A robot's base is ringed by loops of cable that roll up and down as the column above turns. We need one half of the guard round them, on the +y side; the other half mirrors it.

Measure from the centre of the base's underside, with x forward. The base has a rim of 273 mm radius, up to z = 92, with M6 threads at z = 74, at 25°, 80° and 135° from x. The cables sweep out to a radius of 271 mm. The turning plate above, 285 mm in radius, has its underside at z = 474 along its middle, rising to z = 480 at two opposite sides, and must not touch. Straps inside both joints offer M6 threads at z = 445, at 3° and 177°.

A console passes through at the rear: 137 mm to each side of the x axis, up to z = 237. Expect grinding dust and an occasional kick. The guard must come off with the cables in place. Quantity: 1,500 a year.

The guard carries nothing but itself, so 2 mm sheet is enough, and the half-cylinder shape stiffens it. DC01 rolls easily. The blank is laser-cut with all its holes, rolled to an inner radius of 273 mm so that it lies on the rim, and painted.

That radius leaves 2 mm outside the cables' sweep. The shell runs from z = 62, below the rim's screws, to z = 471, which leaves 3 mm under the turning plate's lowest line, and nearly 9 mm at the two sides where it rises. There is no contact. The plate reaches 10 mm further out than the shell and keeps most falling dust off the gap, but blown dust can get in at those sides.

It stops 0.1° short of a half circle at each end, so the two halves do not jam against each other. The rear corner is cut away over 31° up to z = 239, which clears the console by 2 mm above and over 3 mm at the side. Five 6.6 mm holes take the M6 screws: three at the rim and one at each strap. All are reached from outside, so the cables stay where they are.

The part in CadQuery (millimetres):

```python
"""Far shell."""

import math
import cadquery as cq

CLEARANCE = {3: 3.4, 4: 4.5, 5: 5.5, 6: 6.6, 8: 9, 10: 11, 12: 13.5, 16: 17.5, 20: 24}  # ISO 273
DRUM_R = 273
DRUM_T, DRUM_Z = 2, (62, 471)
DRUM_WINDOW, DRUM_WINDOW_TOP = 31, 239  # half its angle
DRUM_BOLT, DRUM_BOLT_ANGLES, DRUM_BOLT_Z = 6, (-135, -80, -25, 25, 80, 135), 74
DRUM_SEAM = 0.1  # half the angle of the gap between the two shells
STRAP_Z = (425, 465)
STRAP_BOLT_ANGLES = (3, 177, -3, -177)


def polar(radius, angle):
    return radius * math.cos(angle), radius * math.sin(angle)


def drum_seats(angles, z):
    return [
        cq.Plane(origin=(*polar(DRUM_R, math.radians(angle)), z), xDir=(0, 0, 1), normal=(*polar(1, math.radians(angle)), 0))
        for angle in angles
    ]


def drum_bolt_seats():
    return drum_seats(DRUM_BOLT_ANGLES, DRUM_BOLT_Z)


def strap_bolt_seats():
    return drum_seats(STRAP_BOLT_ANGLES, sum(STRAP_Z) / 2)


reach, angle = 2 * DRUM_R, math.radians(180 - DRUM_WINDOW)
part = (
    cq.Workplane("XZ")
    .moveTo(DRUM_R, DRUM_Z[0])
    .lineTo(DRUM_R + DRUM_T, DRUM_Z[0])
    .lineTo(DRUM_R + DRUM_T, DRUM_Z[1])
    .lineTo(DRUM_R, DRUM_Z[1])
    .close()
    .revolve(180 - 2 * DRUM_SEAM, (0, 0, 0), (0, 1, 0))
    .rotate((0, 0, 0), (0, 0, 1), DRUM_SEAM)
)
window = (
    cq.Workplane("XY")
    .polyline([(0, 0), polar(reach, angle), polar(reach, -angle)])
    .close()
    .extrude(DRUM_WINDOW_TOP)
)
part = part.cut(window)
for seat in drum_bolt_seats()[3:] + strap_bolt_seats()[:2]:
    hole = cq.Workplane(seat).workplane(offset=-DRUM_T).circle(CLEARANCE[DRUM_BOLT] / 2).extrude(3 * DRUM_T)
    part = part.cut(hole)

result = part
```
